- Carries the turning torso of a two-armed robot; 200 a year, indoors.
- Datum: waist axis at floor level, y backward, z up.
- Floor: eight M16 at (±220, ±140) and (±140, ±220), 12 mm dowels at (−190, 190) and (−200, −200), all from y = 92.5. Room: 600 mm square.
- Waist drive: 204 mm flange seated at z = 864, 170 mm body reaching down to 795; eight M8 on a 186 mm circle from 22.5°, 4 mm dowel at 225°.
- Torso: 244 mm across, from z = 893 up; at its zero a 6 mm pin lies in grooves at the rear of both rims, 1.5 mm deep.
- Connector plate 180 × 335, leaning 19°, centred at y = 200, z = 235; window 148 × 300; M5 at (±82, ±159), (0, ±159), (±82, ±80), (±82, 0).
- Upright hatch 80 × 110 at y = 111, z = 765; window 56 × 84; M4 at (±33, ±48).
- Three harnesses, 28 mm apart, tied at z = 400 and 650; M5 earth screw.
- Loads: 490 N m tilt, 800 N m twist, 1.3 kN weight.

The tilt stresses the round neck by only about 1 MPa (490 N m on 550 cm³), so stiffness and price decide. The piece is anchored, so its weight does no harm. I choose cast iron, sand cast round one core with 14 mm walls; a pattern is affordable at 200 a year.

The front stays upright, 122 mm from the axis, so that the arms can work close in. The column widens only to the sides and the rear, where the foot and the leaning connector plate need it. A 360 mm opening in the foot lets the core out.

The mould parts along the middle, so the foot's top falls 1.2° to both sides, from 30 mm thick to 25, and each anchor gets a flat 34 mm seat, sunk up to 2.7 mm. An M16 washer is 30 mm across and would ride on the rim of a 26 mm seat. Straight along the pull, the foot's front and rear edges would tear the sand, so they too get 1.2°, a fall of 3.8 mm over the 180 mm from the middle to each corner. At the middle the foot is thus 510 mm from front to rear, within the 600 mm that it may take. A 22 mm deck carries the drive, bored 170 and tapped right through. Two cast ribs, 8 mm thick, have posts for the harness ties, and the lower one has a tab for the earth screw.

The model, in CadQuery:

```python
"""Pedestal."""

from math import cos, radians, sin, tan
import cadquery as cq


def polar(r, angle):
    return r * cos(radians(angle)), r * sin(radians(angle))


def circle_of(r, count, start=0):
    return [polar(r, start + 360 * i / count) for i in range(count)]


def grid(xs, ys):
    return [(x, y) for x in xs for y in ys]


WAIST_Z = 892
PITCH = {4: 0.7, 5: 0.8}
TAP_DRILL = {4: 3.3, 5: 4.2}
LEAD_IN = 0.5
MARK_D = 6
MARK_DEPTH = 1.5
SHORT_MARK_L = 10
DRAFT = tan(radians(1.2))  # the foot's top, front and rear fall away from the parting

# the size 40 actuator that sits in the waist
BODY_R, FLANGE_R, FLANGE_T = 85, 102, 16
MOUNT_D, MOUNT_R, MOUNTS = 8, 93, 8
MOUNT_DOWEL = (4, 24)  # diameter and length
DOWEL_ANGLE = 180

FOOT, FOOT_T, FOOT_CORNER, FOOT_Y = 500, 25, 70, 92.5
FOOT_RIDGE = FOOT / 2 * DRAFT  # the foot's top, front and rear fall to both sides, for draft
FOOT_OPENING, ANCHOR_SEAT = 180, 34  # an M16 washer is 30 across
ANCHORS = [(sx * a, FOOT_Y + sy * b) for a, b in ((220, 140), (140, 220)) for sx in (-1, 1) for sy in (-1, 1)]
DOWELS = [(-190, FOOT_Y + 190), (-200, FOOT_Y - 200)]
ANCHOR_D = 18
DOWEL_D = 12
COLUMN_R = 122
PEDESTAL_WALL = 14
# height, half width, front and rear of each section
PEDESTAL = ((10, 214, -122, 306), (136, 193, -122, 264), (262, 172, -122, 222), (388, 152, -122, 182), (514, 135, -122, 148),
            (640, 124, -122, 126), (766, 122, -122, 122), (WAIST_Z, 122, -122, 122))
WAIST_FACE = WAIST_Z - 12
WAIST_SEAT, DECK_T = WAIST_FACE - FLANGE_T, 22
RIB = (8, 40)
PEDESTAL_RIBS = ((9, 400), (9, 650))
POST_PITCH, RIB_WINDOW = 28, 19
EARTH_TAB = (-52, 355, 24)  # under the lower rib: x and z of its thread, width
SHEET = 3


def back_face(y, z, lean):
    return cq.Plane((0, y, z), (-1, 0, 0), (0, cos(radians(lean)), sin(radians(lean))))


PANEL_AT, PANEL, PANEL_WINDOW = back_face(200, 235, 19), (180, 335), (148, 300)
PANEL_SCREWS = grid((-82, 0, 82), (-159, 159)) + grid((-82, 82), (-80, 0, 80))
HATCH_AT, HATCH, HATCH_WINDOW, HATCH_SCREWS = back_face(111, 765, 0), (80, 110), (56, 84), grid((-33, 33), (-48, 48))
PEDESTAL_OPENINGS = ((PANEL_AT, PANEL, PANEL_WINDOW), (HATCH_AT, HATCH, HATCH_WINDOW))
PEDESTAL_EARTH = cq.Plane((EARTH_TAB[0], PEDESTAL_RIBS[0][0] + RIB[0] / 2, EARTH_TAB[1]), (1, 0, 0), (0, 1, 0))


def above(z):
    return cq.Plane((0, 0, z), (1, 0, 0), (0, 0, 1))


def lofted(rows):
    """A smooth upright body through rounded sections."""
    sections = []
    for z, half, low, high in rows:
        points = [cq.Vector(half * c, (high + low) / 2 + (high - low) / 2 * s, z) for c, s in circle_of(1, 24, 90)]
        edge = cq.Edge.makeSpline(points, periodic=True, parameters=list(range(len(points) + 1)))
        sections.append(cq.Wire.assembleEdges([edge]))
    return cq.Workplane(obj=cq.Solid.makeLoft(sections))


def thinned(rows, wall):
    return [(z, half - wall, low + wall, high - wall) for z, half, low, high in rows]


def rounded(width, height, corner):
    return cq.Sketch().rect(width, height).vertices().fillet(corner)


def slab(on, size, corner, z0, z1, larger=0):
    outline = rounded(size[0] + 2 * larger, size[1] + 2 * larger, corner + larger)
    return cq.Workplane(on).workplane(offset=z0).placeSketch(outline).extrude(z1 - z0)


def holes(on, points, d, depth):
    """Like holes in one face."""
    return cq.Workplane(on).pushPoints(points).circle(d / 2).extrude(-depth)


def thread_depth(d, engaged):
    return round(engaged + 1.5 * PITCH[d] + 0.2, 1)


def cross_rib(y, z, posts=3):
    on = cq.Plane((0, y, z), (1, 0, 0), (0, -1, 0))
    rib = cq.Workplane(on).rect(FOOT, RIB[1]).extrude(RIB[0] / 2, both=True)
    if (y, z) == PEDESTAL_RIBS[0]:
        x, height, width = EARTH_TAB
        rib = rib.union(
            cq.Workplane(on)
            .center(x, (height - z) / 2)
            .slot2D(z - height + width, width, 90)
            .extrude(RIB[0] / 2, both=True)
        )
    windows = (
        cq.Workplane(on)
        .rarray(POST_PITCH, 1, posts + 1, 1)
        .placeSketch(rounded(RIB_WINDOW, RIB_WINDOW, 3))
        .extrude(RIB[0] / 2, both=True)
    )
    return rib.cut(windows)


def pedestal_skin():
    side, crest = FOOT / 2, FOOT / 2 + FOOT_RIDGE
    roof = (
        cq.Workplane("XZ")
        .polyline([(-FOOT, 0), (FOOT, 0), (FOOT, FOOT_T - FOOT_RIDGE), (0, FOOT_T + FOOT_RIDGE), (-FOOT, FOOT_T - FOOT_RIDGE)])
        .close()
        .extrude(FOOT, both=True)
    )
    return (
        cq.Workplane("XY", origin=(0, FOOT_Y, 0))
        .polyline([(side, side), (0, crest), (-side, side), (-side, -side), (0, -crest), (side, -side)])
        .close()
        .extrude(FOOT_T + 2 * FOOT_RIDGE)
        .edges("|Z")
        .edges("<X or >X")
        .fillet(FOOT_CORNER)
        .intersect(roof)
        .union(lofted(PEDESTAL))
    )


def pedestal_room():
    storey = cq.Workplane(above(FOOT_T)).rect(2 * FOOT, 2 * FOOT).extrude(WAIST_SEAT - DECK_T - FOOT_T)
    room = lofted(thinned(PEDESTAL, PEDESTAL_WALL)).intersect(storey)
    room = room.union(cq.Workplane("XY", origin=(0, FOOT_Y, -1)).circle(FOOT_OPENING).extrude(FOOT_T + 2))
    for on, plate, window in PEDESTAL_OPENINGS:
        room = (
            room.cut(slab(on, plate, 8, -PEDESTAL_WALL - 2, 60, larger=PEDESTAL_WALL))
            .union(slab(on, window, 8, -PEDESTAL_WALL - 4, 1))
            .union(slab(on, plate, 8, 0, 50, larger=2))
        )
    for rib in PEDESTAL_RIBS:
        room = room.cut(cross_rib(*rib))
    return room


pedestal = pedestal_skin().cut(pedestal_room())

# the waist's stepped bore; the actuator's seat starts with a lead-in
flange_depth = WAIST_Z - WAIST_SEAT
waist_bore = (
    cq.Workplane("XZ", origin=(0, 0, WAIST_Z))
    .polyline([
        (0, 0),
        (FLANGE_R + 2, 0),
        (FLANGE_R + 2, -flange_depth),
        (BODY_R + LEAD_IN, -flange_depth),
        (BODY_R, -flange_depth - LEAD_IN),
        (BODY_R, -flange_depth - DECK_T),
        (0, -flange_depth - DECK_T),
    ])
    .close()
    .revolve(360, (0, 0), (0, 1))
)
pedestal = pedestal.cut(waist_bore)

# foot
pedestal = (
    pedestal.cut(holes(above(FOOT_T + 6), ANCHORS, ANCHOR_SEAT, 6))
    .cut(holes(above(FOOT_T + 5), ANCHORS, ANCHOR_D, FOOT_T + 5))
    .cut(holes(above(FOOT_T + 5), DOWELS, DOWEL_D, FOOT_T + 5))
)

# top, with the dowel that clocks the actuator, which is turned by 45 degrees
pedestal = (
    pedestal.cut(holes(above(WAIST_SEAT), circle_of(MOUNT_R, MOUNTS, 180 / MOUNTS), MOUNT_D, DECK_T))
    .cut(holes(above(WAIST_SEAT), [polar(MOUNT_R, DOWEL_ANGLE + 45)], MOUNT_DOWEL[0], MOUNT_DOWEL[1] - FLANGE_T + 1.5))
)

# back; a blind thread is drilled two pitches deeper than it is tapped
for on, screws, d, length in ((PANEL_AT, PANEL_SCREWS, 5, 12), (HATCH_AT, HATCH_SCREWS, 4, 10)):
    depth = thread_depth(d, length - SHEET)
    pedestal = pedestal.cut(holes(on, screws, d, depth)).cut(holes(on, screws, TAP_DRILL[d], depth + 2 * PITCH[d]))
pedestal = pedestal.cut(holes(PEDESTAL_EARTH, [(0, 0)], 5, RIB[0]))

# zero groove
pin_r = COLUMN_R + MARK_D / 2 - MARK_DEPTH
open_r = COLUMN_R + MARK_D
groove = (
    cq.Workplane(above(WAIST_Z))
    .center(0, (pin_r + open_r) / 2)
    .slot2D(open_r - pin_r + MARK_D, MARK_D, 90)
    .extrude(-SHORT_MARK_L)
)
pedestal = pedestal.cut(groove)

result = pedestal
```
